On each side of our quadcopter the front and rear arms need a tie, so that they can't swing towards or away from each other. The two rotors on a side turn opposite ways; at the 1.5 N m peak their reactions load the tie with about 20 N, push or pull.

Measure from the aircraft's centre, x to the side, y aft. The arms are 15 mm wide and run at 42.3° to the x axis. The tie lies against their undersides, 5.2 mm above the ground. M3 screws come down through each arm at (152.4, ±138.6) and (161.3, ±146.6) and end 4 mm below its underside. A mechanic must be able to undo them from above with one key.

The tie lies in the downwash of both rotors, whose axes are at (235, ±213.7) and whose radius is 190 mm. Make 1,000 a year.

A 20 N load asks for little metal, and the downwash asks for a narrow bar, so this is a flat strip 8 mm wide and 2.5 thick. Buckling is the check: over the 277 mm between the inner screws, with ends taken as hinged, π² x 69,000 x 10.4 / 277² = 92 N, over four times the load.

Each end widens into a foot 12 mm across, turned to lie along its arm. It keeps 6 mm from the screw centres to the edge and stays inside the arm's 15 mm.

One key from above means captive threads, so the 4.2 mm holes take self-clinching M3 nuts pressed in from below. That settles the material: 6061-T6 is soft enough for them. The nuts are 1.5 mm high, so strip and nut take 4 mm of the 5.2 available and stay off the ground.

The outline is milled from plate with no dedicated tooling, and both sides of the aircraft use the same piece.

The model, in build123d:

```python
"""Brace. Its origin is 162 mm to the side of the aircraft's centre, on the lower face, which takes the nuts; Y points aft and Z up, to the arms."""

import math
from build123d import *

MOTOR_X, MOTOR_Y = 235.05, 213.65
ARM_LENGTH = math.hypot(MOTOR_X, MOTOR_Y)  # from the middle of the aircraft to a motor's axis
ROTORS = {"front left": (1, -1, 92), "front right": (-1, -1, 89), "rear right": (-1, 1, 30), "rear left": (1, 1, 31)}
QUARTERS = [(sx, sy) for sx, sy, _ in ROTORS.values()]
PRESS_NUT = {3: (6.3, 1.5, 4.2), 4: (7.9, 2, 5.4)}  # self-clinching: diameter, height, the hole that it takes
BRACE_T = 2.5
BRACE_X, BRACE_W = 162, 8
BRACE_SCREWS = (206, 218)  # along the arm
BRACE_FOOT = 6  # from these screws to the edge


def rounded(corners):
    """A polygon of (x, y, radius) corners, as a sketch."""
    turn = sum(a[0] * b[1] - a[1] * b[0] for a, b in zip(corners, corners[1:] + corners[:1]))
    with BuildSketch() as shape:
        Polygon(*[corner[:2] for corner in corners[::1 if turn > 0 else -1]], align=None)
        for x, y, radius in corners:
            if radius:
                fillet(shape.vertices().sort_by_distance((x, y, 0))[0], radius)
    return shape.sketch


def flipped(corners, sx=-1, sy=1):
    return [(sx * x, sy * y, radius) for x, y, radius in reversed(corners)]


def on_arm(u, w, sx=1, sy=1):
    """The x, y of a point on the arm in that quarter."""
    c, s = MOTOR_X / ARM_LENGTH, MOTOR_Y / ARM_LENGTH
    return sx * (u * c - w * s), sy * (u * s + w * c)


BRACE_HOLES = [on_arm(u, 0, *quarter) for quarter in QUARTERS for u in BRACE_SCREWS]

def foot(u, w, radius):
    x, y = on_arm(u, w)
    return x - BRACE_X, y, radius

def where_bar_meets_foot(x):
    return (BRACE_X + x - on_arm(0, -BRACE_FOOT)[0]) * ARM_LENGTH / MOTOR_X

heel, toe = BRACE_SCREWS[0] - BRACE_FOOT, BRACE_SCREWS[1] + BRACE_FOOT
end = [foot(where_bar_meets_foot(BRACE_W / 2), -BRACE_FOOT, 3), foot(toe, -BRACE_FOOT, 3), foot(toe, BRACE_FOOT, 5),
       foot(heel, BRACE_FOOT, 5), foot(heel, -BRACE_FOOT, 3), foot(where_bar_meets_foot(-BRACE_W / 2), -BRACE_FOOT, 2)]
with BuildPart() as brace:
    with BuildSketch():
        add(rounded(end + flipped(end, 1, -1)))
    extrude(amount=BRACE_T)
    with Locations(*[(x - BRACE_X, y) for x, y in BRACE_HOLES if x > 0]):
        Hole(PRESS_NUT[3][2] / 2)

result = brace.part
```
